- Holds the top of one landing leg under a drone's frame.
- Datum: the leg's axis, at the underside of the lower plate.
- Above: a 1.5 mm plate with 4.5 mm holes at the corners of a 32 x 44 mm rectangle round the axis, and M4 threads in a solid block behind them.
- Leg: tube 22 mm outside, 2 mm wall, ending 3 mm below the plate and straight for 75 mm below it. It has 5.3 mm cross holes 18 and 44 mm down, parallel to the rectangle's long side.
- Worst landing, 3 g at 63 kg: 464 N upward, acting 247 mm to the side, so 115 N m.
- Legs are replaced in the field. Wet grass, grit.
- Made 480 times a year.

The bending decides this piece, not the upward push. Turned from 6061-T6 bar, flange and barrel are one body with no weld to soften it.

The barrel is 28 mm outside with a 22.2 mm bore, so the leg slides in by hand. At its root 115 N m gives 88 MPa. It ends 60 mm below the plate, within the leg's straight part, and takes both cross bolts. A 3 mm blend eases the step to the flange.

The flange is 64 mm across and 5 mm thick. The screws lie 27.2 mm from the axis, so their 7.6 mm heads sit fully on it. Resisted from the far rim, the moment would put about 2 kN on the worst-placed screw if that one held it alone.

A 3 mm floor with a 16 mm hole stops the leg at the right height. The flange's four holes and the cross holes are drilled in a jig, as their directions must agree.

The model, in CadQuery:

```python
"""Leg socket."""

import cadquery as cq

CLEAR = {3: 3.4, 4: 4.5, 5: 5.5, 6: 6.6}
ROOT_BOLT_Y = 22
LEG_BOLT_X = 16
LEAD_IN = 0.5
LEG_D, LEG_L, LEG_FLANGE, LEG_FLANGE_T, LEG_BORE, LEG_FLOOR, LEG_BOLTS = 28, 60, 64, 5, 22.2, 3, (18, 44)
LEG_BLEND, LEG_VENT, LEG_BOLT_HOLE = 3, 16, 5.3

socket = (
    cq.Workplane("XZ")
    .moveTo(LEG_VENT / 2, 0)
    .lineTo(LEG_FLANGE / 2, 0)
    .lineTo(LEG_FLANGE / 2, -LEG_FLANGE_T)
    .lineTo(LEG_D / 2 + LEG_BLEND, -LEG_FLANGE_T)
    .tangentArcPoint((LEG_D / 2, -LEG_FLANGE_T - LEG_BLEND), relative=False)
    .lineTo(LEG_D / 2, 1 - LEG_L)
    .lineTo(LEG_D / 2 - 1, -LEG_L)
    .lineTo(LEG_BORE / 2 + LEAD_IN, -LEG_L)
    .lineTo(LEG_BORE / 2, LEAD_IN - LEG_L)
    .lineTo(LEG_BORE / 2, -LEG_FLOOR)
    .lineTo(LEG_VENT / 2, -LEG_FLOOR)
    .close()
    .revolve(360, (0, 0, 0), (0, 1, 0))
)

flange_holes = (
    cq.Workplane("XY")
    .rarray(2 * LEG_BOLT_X, 2 * ROOT_BOLT_Y, 2, 2)
    .circle(CLEAR[4] / 2)
    .extrude(-LEG_FLANGE_T)
)

leg_holes = (
    cq.Workplane("XZ")
    .pushPoints([(0, -z) for z in LEG_BOLTS])
    .circle(LEG_BOLT_HOLE / 2)
    .extrude(LEG_D, both=True)
)

result = socket.cut(flange_holes).cut(leg_holes)
```
